The parcel carrier of a delivery drone needs four identical cross pins: two as pivots for swinging levers, two to hold the central mast, one of which also anchors the hoisting line. Each spans two walls 3 mm thick, with 4.2 mm holes and 16 mm between their inner faces. The load comes between the walls and reaches 70 N. The pins go in from one side, must not work loose under vibration, and have to come out again when a lever is changed. Damp, salty air surrounds them, and we need 80 a year.

I make it a plain clevis pin, turned from 303 stainless bar, which machines cleanly. Salt may stain it in time, but a pin is easily changed.

A 4 mm shank runs with 0.2 mm of play in the walls' holes. Taken as a point load midway between wall centres 19 mm apart, 70 N gives 70 x 19 / 4 = 330 N mm. Over the shank's 6.3 mm³ that is about 53 MPa, so there is ample strength and the line has a smooth, round anchor.

A head 6 mm wide and 1.2 mm thick stops it on one side. On the other an E-clip snaps into a groove of 3.2 mm, so the pin comes out again without damage. The groove starts 22.3 mm from the head, and the walls measure 22 mm over their outer faces, so the pin has 0.3 mm of end play and does not pinch them. The far end has a 0.3 mm chamfer to find the second hole.

CAD program (CadQuery, mm):

```python
"""Gondola axle."""

import cadquery as cq

E_CLIPS = {3: (2.3, 6, 0.6), 4: (3.2, 7, 0.6), 10: (8, 16, 1)}  # DIN 6799 by shaft: groove, outside, thickness
WEB_X = 8
WEB_T = 3
AXLE_D = 4
AXLE = (AXLE_D, 2 * (WEB_X + WEB_T) + 0.3)


def clevis_groove(diameter, grip):
    root, _, thickness = E_CLIPS[diameter]
    return root, grip, thickness + 0.05


def make_clevis_pin(diameter, grip):
    root, z, width = clevis_groove(diameter, grip)
    head = cq.Workplane("XY").circle(diameter / 2 + 1).extrude(-1.2).faces("<Z").edges().chamfer(0.2)
    shank = cq.Workplane("XY").circle(diameter / 2).extrude(grip + 2).faces(">Z").edges().chamfer(0.3)
    groove = (
        cq.Workplane("XY", origin=(0, 0, z))
        .circle((diameter + 1) / 2)
        .circle(root / 2)
        .extrude(width)
    )
    return head.union(shank).cut(groove)


result = make_clevis_pin(*AXLE)
```
